The right end of a hollow beam, 60 mm deep and 205 mm high, needs closing, and the same part has to hold up one end of a cable track. Take the beam's lower front edge as datum, y to the back, z up.

The beam's end has M5 threads at (30, 7) and (30, 198). The track is 48 mm wide, centred on y 174, with its underside at z -18; two M3 screws come down through it at y 163 and 185. It brings about 10 N to this end. An 8 mm rod passes through at (96, 62), and needs 0.5 mm of freedom all round. Nothing may stand inward of the beam's end face, because a carriage cover stops 9 mm from it. The leg's side is flush below the beam. Indoor use, 300 a year.

Everything here lies in one plane, so a flat plate does both jobs. It is laser cut from 6 mm 6061, and the small holes are drilled in a jig. Tumbling breaks the edges before anodising.

The thickness comes from the track's screws: an M3 thread in the plate's edge leaves 1.5 mm on each side. The tab under the track is 16 mm deep, which holds 8 mm of thread with its drilled lead. From the beam's full height the plate tapers back to that tab, so the 10 N hang from a deep root.

The rod's hole is 9 mm, with about 19 mm of metal to the sloping edge. Two 5.5 mm holes take the M5 screws into the beam. The lower edge runs 26 to 34 mm below the beam, flat over the leg's side.

The part in build123d (millimetres):

```python
"""Right beam end."""

from collections import namedtuple
from functools import cache
from math import radians, tan
from build123d import *

X, Y, Z = Vector(1, 0, 0), Vector(0, 1, 0), Vector(0, 0, 1)
SIDES = (-1, 1)
PITCH = {2: 0.4, 3: 0.5, 4: 0.7, 5: 0.8, 6: 1, 8: 1.25, 10: 1.5, 12: 1.75}
CLEARANCE = {3: 3.4, 4: 4.5, 5: 5.5, 6: 6.6, 8: 9}
POINT = 59  # half the angle of a drill's point
Drilling = namedtuple("Drilling", "at along d depth kind through pitch drilled")


def hole(at, along, d, depth, kind="drill", through=False, pitch=None, drilled=None):
    if kind == "tap":
        pitch = pitch or PITCH[d]
        drilled = drilled or depth + 3 * pitch
    elif kind == "ream":
        drilled = drilled or depth + 1
    return Drilling(Vector(at), Vector(along).normalized(), d, depth, kind, through, pitch, drilled or depth)


def clearance(tapped, grip):
    """The holes in a piece of thickness grip that is screwed onto these tapped ones."""
    return [hole(h.at - h.along * grip, h.along, CLEARANCE[h.d], grip, through=True) for h in tapped]


def frame(at, x_dir, z_dir):
    return Plane(at, x_dir, z_dir).location


def slope(angle):
    return tan(radians(angle))


BEAM_D = 60
BEAM_H = 205
BEAM_LEFT = -425
BEAM_RIGHT = 404
NUT_SEAT = 26
BUSH_D = 16
ROD_D = 8
ROD_GUIDE = ROD_D + 1
CLAMP_ROD_Z = 10
BEAM_FLANGE = 14
END_T = 6
BEAM_ENDS = [[hole((x, BEAM_D / 2, z), -s * X, 5, 11, "tap") for z in (BEAM_FLANGE / 2, BEAM_H - BEAM_FLANGE / 2)] for s, x in zip(SIDES, (BEAM_LEFT, BEAM_RIGHT))]
TRACK_Y = 174
TRACK_W = 48
TRACK_Z = -18
TRACK_HOLES = [[hole((x, TRACK_Y + 11 * s, TRACK_Z), -Z, 3, 8, "tap") for s in SIDES] for x in (BEAM_LEFT - END_T / 2, BEAM_RIGHT + END_T / 2)]
X_ROD_Y, X_ROD_Z = BEAM_D + NUT_SEAT + CLAMP_ROD_Z, 62
X_FEED = frame((BEAM_LEFT - END_T, X_ROD_Y, X_ROD_Z), Y, -X)
END_FLATS = [Plane.YZ.offset(BEAM_LEFT - END_T), Plane.YZ.offset(BEAM_RIGHT)]
END_ARM = [(TRACK_Y + TRACK_W / 2, TRACK_Z - 16, 3), (TRACK_Y + TRACK_W / 2, TRACK_Z), (140, TRACK_Z, 6), (116, 78, 20), (BEAM_D, BEAM_H, 3), (0, BEAM_H)]
END_OUTLINES = [[(0, 0), (BEAM_D + 6, 0, 4), (BEAM_D + 6, TRACK_Z - 16, 3), *END_ARM], [(0, -26, 3), (BEAM_D, TRACK_Z - 16, 3), *END_ARM]]
END_DRILLED = [[hole(X_FEED.position, X, BUSH_D, END_T, "ream", True), *TRACK_HOLES[0]],
               [hole((BEAM_RIGHT, X_ROD_Y, X_ROD_Z), X, ROD_GUIDE, END_T, through=True), *TRACK_HOLES[1]]]


def outline(corners, plane=Plane.XY):
    """A sketch through corners (u, v) or (u, v, fillet radius)."""
    with BuildSketch(plane) as sketch:
        with BuildLine():
            Polyline([c[:2] for c in corners], close=True)
        make_face()
        for corner in corners:
            if len(corner) > 2:
                fillet(sketch.vertices().sort_by_distance(corner[:2])[0], corner[2])
    face = sketch.sketch.face()
    return Sketch([face if face.normal_at().dot(plane.z_dir) > 0 else -face])


def section(points):
    """Half the section of a turned piece through (r, z), or (r, z, radius) after a convex arc."""
    with BuildSketch(Plane.XZ) as sketch:
        with BuildLine():
            corners = [(0, points[0][1])] * (points[0][0] > 0) + list(points) + [(0, points[-1][1])] * (points[-1][0] > 0)
            for a, b in zip(corners, corners[1:] + corners[:1]):
                RadiusArc(a[:2], b[:2], -b[2]) if len(b) > 2 else Line(a[:2], b[:2])
        make_face()
    return sketch.sketch


@cache
def hole_shape(d, depth, kind, through, pitch, drilled):
    r = d / 2
    if kind == "sink":
        points = [(0, -r), (r, 0), (r, 1)]
    elif through or kind in ("flat", "bore"):
        points = [(r, -depth - 1.5 * through), (r, 1)]
    else:
        core = r - {"tap": (pitch or 0) / 2, "ream": 0.04}.get(kind, 0)
        points = [(0, -drilled - core / slope(POINT)), (core, -drilled), *[(core, -depth), (r, -depth)] * (core < r), (r, 1)]
    return Solid.revolve(section(points).face(), 360, Axis.Z)


def drill(holes):
    if holes:
        add([Plane(h.at, z_dir=-h.along) * hole_shape(*h[2:]) for h in holes], mode=Mode.SUBTRACT)


side = 1

with BuildPart() as plate:
    extrude(outline(END_OUTLINES[side], END_FLATS[side]), amount=END_T)
    drill(clearance(BEAM_ENDS[side], END_T) + END_DRILLED[side])

result = plate.part
```
